This wing panel of a model air taxi fills the gap from 170 to 530 mm right of the centre line. With x forward and z up from the ground, its neighbours' sections run from x = −69 to −268, 26 mm thick, at the inner end, and from −111 to −268, 21 mm thick, at the outer. Two 12 mm spars lie at z 332: one at x = −175 right through, one at −120 that ends 330 mm out. At 300 mm a 20 mm square boom tube passes below, its top at z 320. It is bolted to a metal block on the spars, 10 mm wide, x = −197 to −98, 11 mm high at its ends, which this panel must hold square while glue sets. A round fairing, 42 mm across and centred on the tube, encloses the boom; from x = −64 to −290 its skin above z 318 belongs to this panel. Two 3 × 12 mm dowels locate the outer joint at x = −120 and −226. Four 4.5 mm cables and a 2 mm servo lead run between the spars to the boom, and another servo lead runs behind the spars. Air load is 600 Pa; 12 a year.

Spars and block carry the boom, which leaves this panel the air load and the job of holding things in place. It can therefore be a thin sintered PA12 shell: skin 0.8 mm, end ribs 1.6 mm, and seven 1 mm webs no more than about 52 mm apart, so that the skin keeps its shape.

The spar holes are 12.4 mm, which leaves a 0.2 mm glue line, and have a lead-in where the tubes enter. A 2 mm port from below brings glue to the main spar at a web 426 mm out.

Two pockets hang from the top skin and grip the block's ends with 0.2 mm of play a side. A groove underneath takes the boom's tube, and a window beside it lets the block in and the cables out. Slots of 34 × 11 and 24 × 7 mm through the webs carry the cables, and the loose powder leaves by them. Part of the boom's crown is printed on the panel's leading and trailing edges. It also runs as a thin strip along each side of the window. The window is 32 mm wide, so that these strips join the skin over about 1 mm at their rear ends and 2.4 mm at best; that leaves 11 mm on each side of the block, and the cables pass. Beside a 35 mm window the strips would join the skin over 0.9 mm at best and not at all behind x = −186, and would soon break.

The model, in FreeCAD:

```python
"""Inner wing right."""

import math
import FreeCAD as App
import Part
from FreeCAD import Vector

FAR = 1200                                      # reach of a cutting body
SKIN = 0.8
RIB, WEB = 1.6, 1.0                             # end ribs and bosses; the webs between them
BOND = 0.2                                      # glue line
SEAM = 0.3                                      # gap beside the boom's tube, and under the crown
WING_ROOT_ROWS = [(0, -24, 317, -302, 320, 30, 13), (45, -16, 312, -298, 320, 30, 15), (72, -22, 313, -290, 321, 29, 14),
                  (102, -41, 320, -279, 323, 28, 10), (136, -59, 326, -271, 324.5, 26.5, 7), (170, -69, 328.5, -268, 325, 26, 5.5)]
WING_TIP_ROW = (925, -157, 329.6, -268, 331.5, 16, 3)       # 2 degrees of wash-out
PANEL_JOINTS = (170, 530, 890)
WING_DOWELS, WING_DOWEL = (9, -226), (3, 12)    # at the outer joints: behind the leading edge, and x; diameter, length
GLUE_PORT = 2                                   # up to the spars at the hidden ribs, filled afterwards
TRAILING_EDGE = 1.0
HOLLOW_CHORD = 0.95                             # share of the wing's chord that is hollow
BOOM_Y, BOOM_Z, BOOM_R = 300, 310, 21
BOOM_JOINTS = (586, 250, -64, -290)             # x of the joints in the boom's fairing; the crown lies between the last two
SADDLE_GAP = 0.6
SPAR_D, SPAR_Z, LEAD_IN = 12, 332, 0.8
FRONT_SPAR_X = -120
MAIN_SPAR_X = -175
FRONT_SPAR_END = 330
INNER_RIBS = (207, 244, BOOM_Y - 19, FRONT_SPAR_END - 6, 375, 426, 478)     # close where the wing is lifted by hand
FITTING_W = 10
FITTING_END = 11
FITTING_SCREWS = (-104, -191)
POCKET, POCKET_PLAY = 9, 0.2                    # length; play a side
DUCT_X, DUCT = (FRONT_SPAR_X + MAIN_SPAR_X) / 2, (34, 11)       # cable way between the spars
LEAD_X, LEAD_WAY = -208, (24, 7)                # cable way behind the main spar
CROWN_Z = 318                                   # above this the boom's skin is part of the wing
TUBE = 20
TUBE_TOP = BOOM_Z + TUBE / 2


def cos(degrees):
    return math.cos(math.radians(degrees))


def between(a, b, share):
    return tuple(u + (v - u) * share for u, v in zip(a, b))


def block(x=(-FAR, FAR), y=(-FAR, FAR), z=(-FAR, FAR)):
    """A box between limits."""
    low, high = zip(*(sorted(limits) for limits in (x, y, z)))
    return Part.makeBox(*(b - a for a, b in zip(low, high)), Vector(*low))


def rod(d, start, end):
    """A cylinder from point to point."""
    way = Vector(end) - Vector(start)
    return Part.makeCylinder(d / 2, way.Length, Vector(start), way)


def both(half):
    return (-half, half)


def camber_line(share):
    """Height of the mean line, 1 at its crest at 40% of the chord."""
    return 1 - ((share - 0.4) / (0.4 if share < 0.4 else 0.6)) ** 2


def airfoil(chord, thick, camber, wall=0.0, drop=0.0, last=1.0):
    """A NACA four-digit section in the xz plane: nose at the origin, tail toward -x and lower by drop.
    With a wall it is the room inside, which ends at the share `last` of the chord."""
    def spot(share, way):
        half = 5 * thick * (0.2969 * share ** 0.5 - 0.126 * share - 0.3516 * share ** 2 + 0.2843 * share ** 3 - 0.1036 * share ** 4)
        return Vector(-chord * share, 0, camber * camber_line(share) - drop * share + way * (half + share * TRAILING_EDGE / 2))

    count, spots = 11, []

    def at(j):
        return spot(last * (1 - cos(75 * min(abs(j), count) / count)) / (1 - cos(75)), math.copysign(1, j))

    for k in range(-count, count + 1):
        run = at(k + 0.05) - at(k - 0.05)
        run.normalize()
        spots.append(at(k) + Vector(-run.z, 0, run.x) * wall)
    curve = Part.BSplineCurve()
    curve.interpolate(Points=spots, Parameters=[float(i) for i in range(len(spots))])
    return Part.Wire([curve.toShape(), Part.LineSegment(spots[-1], spots[0]).toShape()])


def wing_section(row, wall=0.0):
    y, x0, z0, x1, z1, thick, camber = row
    section = airfoil(x0 - x1, thick, camber, wall, z0 - z1, HOLLOW_CHORD if wall else 1)
    section.translate(Vector(x0, y, z0))
    return section


def wing_row(y):
    a, b = WING_ROOT_ROWS[-1], WING_TIP_ROW
    return between(a, b, (y - a[0]) / (b[0] - a[0]))


def wing_panel(y0, y1, wall=0.0):
    return Part.makeLoft([wing_section(wing_row(y), wall) for y in (y0, y1)], True, True)


def spar_hole(x, y):
    return rod(SPAR_D + 2 * BOND, (x, y[0], SPAR_Z), (x, y[1], SPAR_Z))


def wing_ways(y):
    """The holes for the main spar and cables through the ribs."""
    return [spar_hole(MAIN_SPAR_X, y), slot_along(LEAD_X, SPAR_Z - 0.5, LEAD_WAY, y), slot_along(DUCT_X, SPAR_Z, DUCT, y)]


def slot_along(x, z, size, y):
    end, r = size[0] / 2, size[1] / 2
    a, b = Vector(x - end + r, y[0], z + r), Vector(x + end - r, y[0], z + r)
    c, d = Vector(x + end - r, y[0], z - r), Vector(x - end + r, y[0], z - r)
    outline = Part.Wire([
        Part.LineSegment(a, b).toShape(),
        Part.Arc(b, Vector(x + end, y[0], z), c).toShape(),
        Part.LineSegment(c, d).toShape(),
        Part.Arc(d, Vector(x - end, y[0], z), a).toShape(),
    ])
    return Part.Face(outline).extrude(Vector(0, y[1] - y[0], 0))


def ribs_at(places, t=WEB):
    return [block(y=(y - t / 2, y + t / 2)) for y in places]


def spar_mouth(x, y):
    """A lead-in where a spar enters a panel toward +y."""
    r = SPAR_D / 2 + BOND
    return Part.makeCone(r + LEAD_IN, r - LEAD_IN, 2 * LEAD_IN, Vector(x, y, SPAR_Z), Vector(0, 1, 0))


def glue_ports(places, wall=0.0):
    """From the underside up to a spar; with a wall, the posts round them."""
    return [rod(GLUE_PORT + 2 * wall, (x, y, SPAR_Z - 20), (x, y, SPAR_Z)) for x, y in places]


def wing_dowels(y):
    """The middles of the two dowels that clock the panels at this joint, on the mean line."""
    _, x0, z0, x1, z1, _, camber = wing_row(y)
    shares = [(x0 - x) / (x0 - x1) for x in (x0 - WING_DOWELS[0], WING_DOWELS[1])]
    return [Vector(x0 + (x1 - x0) * s, y, z0 + (z1 - z0) * s + camber * camber_line(s)) for s in shares]


def dowel_holes(joints, wall=0.0):
    """With a wall, the bosses round them."""
    half = Vector(0, WING_DOWEL[1] / 2 + 1 + wall, 0)
    return [rod(WING_DOWEL[0] + BOND + 2 * wall, p - half, p + half) for y in joints for p in wing_dowels(y)]


def fitting_pockets(y, skin):
    """For both ends of the fitting at y: two blocks that hang from the top skin, and the slots in them, each with a lead-in."""
    half, low, top = FITTING_W / 2 + POCKET_PLAY, TUBE_TOP + 1, TUBE_TOP + FITTING_END + POCKET_PLAY
    side = [(half + LEAD_IN, low), (half, low + LEAD_IN), (half, top)]
    blocks, slots = [], []
    for x, way in ((FITTING_X[0], 1), (FITTING_X[1], -1)):
        b = block((x - way * (POCKET_PLAY + RIB), x + way * POCKET), (y - half - RIB, y + half + RIB), (low, FAR))
        blocks.append(b.common(skin).fuse(b.common(block(z=(low, top)))).removeSplitter())
        start = x - way * POCKET_PLAY
        points = [Vector(start, y + u, z) for u, z in side] + [Vector(start, y - u, z) for u, z in side[::-1]]
        slot = Part.Face(Part.makePolygon(points + points[:1]))
        slots.append(slot.extrude(Vector(way * (POCKET + 1), 0, 0)))
    return blocks, slots


def inner_panel():
    y0, y1 = PANEL_JOINTS[:2]
    ports = [(MAIN_SPAR_X, INNER_RIBS[-2])]
    room = wing_panel(y0 + RIB, y1 - RIB, SKIN)
    room = room.cut([*ribs_at(INNER_RIBS), *glue_ports(ports, RIB), *dowel_holes([y1], RIB)])

    crown = boom_plain(BOOM_JOINTS[3] + SADDLE_GAP, BOOM_JOINTS[2] - SADDLE_GAP).common(block(z=(CROWN_Z + SEAM, FAR)))
    panel = wing_panel(y0, y1).fuse(crown).removeSplitter()
    panel = panel.cut(room)
    # Groove for the boom's tube, and the window for the fitting and the cables; a wider one would part the crown's strips from the skin
    panel = panel.cut(block(y=(BOOM_Y - TUBE / 2 - SEAM, BOOM_Y + TUBE / 2 + SEAM), z=(0, TUBE_TOP + 0.1)))
    panel = panel.cut(block((FITTING_X[0] - BOND, FITTING_X[1] + BOND), (BOOM_Y - 16, BOOM_Y + 16), (0, SPAR_Z - 4)))
    panel = panel.cut(block([DUCT_X + x for x in both(DUCT[0] / 2 + 2)], (BOOM_Y - 21, BOOM_Y), (SPAR_Z - 8, SPAR_Z + 2)))
    panel = panel.cut(block((FITTING_X[1], FAR), (BOOM_Y - 13.5, BOOM_Y + 13.5), (0, TUBE_TOP + 0.1)))
    panel = panel.cut([*wing_ways((y0, y1)), spar_hole(FRONT_SPAR_X, (y0, FRONT_SPAR_END + 1))])
    blocks, slots = fitting_pockets(BOOM_Y, wing_panel(y0, y1, SKIN / 2))
    panel = panel.fuse(blocks).removeSplitter()
    panel = panel.cut(slots)
    panel = panel.cut([spar_mouth(FRONT_SPAR_X, y0), spar_mouth(MAIN_SPAR_X, y0), *glue_ports(ports), *dowel_holes([y1])])
    return panel.removeSplitter()


FITTING_X = (FITTING_SCREWS[1] - 6, FITTING_SCREWS[0] + 6)


def boom_plain(x0, x1):
    return rod(2 * BOOM_R, (x1, BOOM_Y, BOOM_Z), (x0, BOOM_Y, BOOM_Z))


part = inner_panel()

result = part.mirror(Vector(0, 0, 0), Vector(0, 1, 0))
Part.show(result)
```
